Five thousand times a year, this cover closes the rear of a hosed-down electric motor and carries the rear bearing, which must slide lengthwise under a wave washer that presses with about 120 N. Taking the body's rear face as datum, the body is 124 mm across flats with notched corners, a Ø111 H7 bore and four M5 threads on Ø128 at 60° and every 90° (counter-clockwise from the right, seen from the shaft end), and the 40 × 12 bearing reaches from 8 mm inside to 4 mm outside, with 2 mm needed behind it for the 40 × 33 washer and 122 N of side load. Electrical parts leave 12 mm free inside, the cover may stand out 20 mm, it must come off without damage to its seal, and the case needs an M4 earth point at the top.

A shallow dish with ribs and a boss is a natural die casting, in A380, with only pilot, joint face and bearing seat turned. The cover is 9 mm thick outside, but its floor is cored to a 3 mm wall, with six ribs from the Ø48 boss to the pilot.

The seat is 0.01 mm over the bearing's 40 mm, so the outer ring can slide. Its floor lies 6 mm behind the joint, 2 mm behind the bearing, which is the washer's room. Only the ring under the washer is turned; the middle stays as cast.

The pilot is 7.5 mm long, 0.08 mm under the body's bore, with a groove for an O-ring. That ring holds the cover tight, so two notches, 9 mm wide and 2 mm high, open the joint face at opposite corners for a lever. An ear 5.5 mm thick on the top edge takes the earth screw.

The model, in CadQuery:

```python
"""Rear cover."""

import math
import cadquery as cq

RIB_T = 3
RIB_H = 7
STOCK, DRAFT, LEAD_IN = 0.5, 3, 0.5
BODY, FLAT_W, NOTCH_ROOT, LOBE_R, NOTCH_R = 124, 78, 42, 7, 8
COVER_T = 9
REAR_BORE = 111
PILOT_L, PILOT_WALL, PILOT_PLAY = 7.5, 4.5, 0.08
GROOVE_AT = 2.5
GROOVE_W = 2.65
GROOVE_DEPTH = 1.5
SCREW_CIRCLE = 128
REAR_ANGLE = 60
REAR_CLEAR = 5.5
REAR_SINK = 9.5
REAR_SINK_DEPTH = 5.2
COVER_WALL, COVER_EDGE, COVER_RIBS, REAR_BOSS_D, REAR_BOSS_H, SPRING_SEAT_D = 3, 1.5, 6, 48, 9, 30
PRY_ANGLES, PRY_ROOT, PRY_W, PRY_H = (135, 315), 58, 9, 2  # two notches to lever the cover off its O-ring
EARTH_AT = BODY / 2 + 5.5
EAR_W = 9
EAR_T = 5.5
EARTH_SCREW = 4
REAR_BEARING = (17, 24.4, 40, 12)
SEAT_SLIDE = 0.01


def tan(degrees):
    return math.tan(math.radians(degrees))


def half_section(points):
    """A sketch for the XZ plane through (r, z) corners; a third number rounds that corner."""
    return rounded_outline([(*p, 0)[:3] for p in points])


def body_corners(inset=0):
    """The body's outline as (x, y, corner radius), counter-clockwise: four flats and four notches, all moved in by inset."""
    run, rise = BODY / 2 - NOTCH_ROOT, NOTCH_ROOT - FLAT_W / 2
    slant = math.hypot(run, rise)
    side = BODY / 2 - inset
    flat = FLAT_W / 2 - inset * (slant - rise) / run
    root = NOTCH_ROOT - inset * slant / (run + rise)
    quarter = [(side, flat, LOBE_R - inset), (root, root, NOTCH_R + inset), (flat, side, LOBE_R - inset)]
    return [(c * x - s * y, s * x + c * y, r) for c, s in ((1, 0), (0, 1), (-1, 0), (0, -1)) for x, y, r in quarter]


def rounded_outline(corners):
    """A sketch through (x, y, corner radius)."""
    outline = cq.Sketch().polygon([c[:2] for c in corners + corners[:1]])
    for x, y, radius in corners:
        if radius:
            outline = outline.vertices(cq.selectors.NearestToPointSelector((x, y, 0))).fillet(radius).reset()
    return outline


def rib(inner, outer, height):
    """Along +x on z = 0, drafted, with a radius at its root and a foot that sinks into the floor."""
    half, foot = RIB_T / 2, RIB_T / 2 + height * tan(DRAFT)
    return (
        cq.Workplane("YZ", origin=(inner, 0, 0))
        .placeSketch(rounded_outline([(foot + 2, -0.5, 0), (foot + 2, 0, 0), (foot, 0, 1), (half, height, 0),
                                      (-half, height, 0), (-foot, 0, 1), (-foot - 2, 0, 0), (-foot - 2, -0.5, 0)]))
        .extrude(outer - inner)
    )


def pilot_profile(bore, face, way):
    """The turned pilot that enters a bore of the housing, from the joint face at z = face along way: O-ring groove and lead-in."""
    r, root = (bore - PILOT_PLAY) / 2, bore / 2 - GROOVE_DEPTH
    steps = [(r, 0), (r, GROOVE_AT), (root, GROOVE_AT), (root, GROOVE_AT + GROOVE_W), (r, GROOVE_AT + GROOVE_W),
             (r, PILOT_L - LEAD_IN), (r - LEAD_IN, PILOT_L)]
    return [(radius, face + way * along) for radius, along in steps]


COVER_FLOOR = COVER_WALL - COVER_T


def ear_corners():
    """The earth screw's ear as (x, y, corner radius), with a radius at its root and a foot that sinks into the cover."""
    half, root, top = EAR_W / 2, BODY / 2 - 0.05, EARTH_AT + EAR_W / 2
    side = [(half + 3, root - 2, 0), (half + 3, root, 0), (half, root, 1), (half, top, half - 0.5)]
    return [*side, *[(-x, y, r) for x, y, r in side[::-1]]]


def pry_notch():
    """On +x, open to the joint face and to the outside."""
    return (
        cq.Workplane("XY", origin=(PRY_ROOT + PRY_W / 2, 0, STOCK))
        .placeSketch(cq.Sketch().rect(PRY_W, PRY_W).vertices().fillet(1.2).reset())
        .extrude(-PRY_H - STOCK, taper=2 * DRAFT)
        .faces("<Z").edges().fillet(0.5)
    )


def cover_casting():
    """The rear cover as it leaves the die; its joint face will be z = 0."""
    pilot, room, seat = REAR_BORE / 2 + STOCK, REAR_BORE / 2 - PILOT_WALL, REAR_BEARING[2] / 2 - STOCK
    sunk = COVER_FLOOR - 1
    depth = COVER_T + STOCK
    casting = (
        cq.Workplane("XY", origin=(0, 0, STOCK))
        .placeSketch(
            rounded_outline(body_corners()),
            rounded_outline(body_corners(depth * tan(DRAFT / 2))).moved(cq.Location(cq.Vector(0, 0, -depth))),
        )
        .loft(ruled=True)
        .faces("<Z").edges().fillet(COVER_EDGE)
    )
    casting = casting.cut(cq.Workplane("XY", origin=(0, 0, sunk)).circle(room + 1).extrude(STOCK - sunk))
    turned = half_section([
        (0, sunk), (0, COVER_FLOOR - STOCK), (SPRING_SEAT_D / 2 - STOCK, COVER_FLOOR - STOCK), (SPRING_SEAT_D / 2 + STOCK, COVER_FLOOR + STOCK),
        (seat - 0.45, COVER_FLOOR + STOCK, 0.8), (seat + 0.25, REAR_BOSS_H),
        (REAR_BOSS_D / 2, REAR_BOSS_H), (REAR_BOSS_D / 2 + 0.7, COVER_FLOOR, 1.5), (room - 0.7, COVER_FLOOR, 2),
        (room, PILOT_L + STOCK), (pilot - 0.15, PILOT_L + STOCK), (pilot + 0.1, STOCK), (pilot + 0.1, sunk)])
    casting = casting.union(cq.Workplane("XZ").placeSketch(turned).revolve(360, (0, 0, 0), (0, 1, 0)))
    web = rib(REAR_BOSS_D / 2 - 1, room + 2, RIB_H).translate((0, 0, COVER_FLOOR))
    for i in range(COVER_RIBS):
        casting = casting.union(web.rotate((0, 0, 0), (0, 0, 1), i * 360 / COVER_RIBS))
    for angle in PRY_ANGLES:
        casting = casting.cut(pry_notch().rotate((0, 0, 0), (0, 0, 1), angle))
    ear = (
        cq.Workplane("XY", origin=(0, 0, STOCK))
        .placeSketch(rounded_outline(ear_corners()))
        .extrude(-EAR_T - STOCK, taper=DRAFT / 2)
    )
    return casting.union(ear)


def cover_profiles():
    """The turned faces of the cover as (r, z): joint face and pilot, and the bearing seat from its floor to its mouth."""
    seat = (REAR_BEARING[2] + SEAT_SLIDE) / 2
    outside = [(BODY * 0.6, 0), *pilot_profile(REAR_BORE, 0, 1)]
    return outside, [(0, COVER_FLOOR), (seat, COVER_FLOOR), (seat, REAR_BOSS_H - LEAD_IN), (seat + LEAD_IN, REAR_BOSS_H)]


outside, bore = cover_profiles()
room, top = REAR_BORE / 2 - PILOT_WALL - 1, REAR_BOSS_H + 1
cover = cover_casting()
for profile in ([*outside, (room, PILOT_L), (room, top), (outside[0][0], top)], [*bore, (0, REAR_BOSS_H)]):
    cover = cover.cut(cq.Workplane("XZ").placeSketch(half_section(profile)).revolve(360, (0, 0, 0), (0, 1, 0)))

back = cq.Workplane(cq.Plane(origin=(0, 0, -COVER_T), xDir=(1, 0, 0), normal=(0, 0, -1)))
cover = (
    cover.copyWorkplane(back)
    .polarArray(SCREW_CIRCLE / 2, -REAR_ANGLE, 360, 4)
    .cboreHole(REAR_CLEAR, REAR_SINK, REAR_SINK_DEPTH)
)
cover = cover.copyWorkplane(back).pushPoints([(0, -EARTH_AT)]).hole(EARTH_SCREW)

result = cover
```
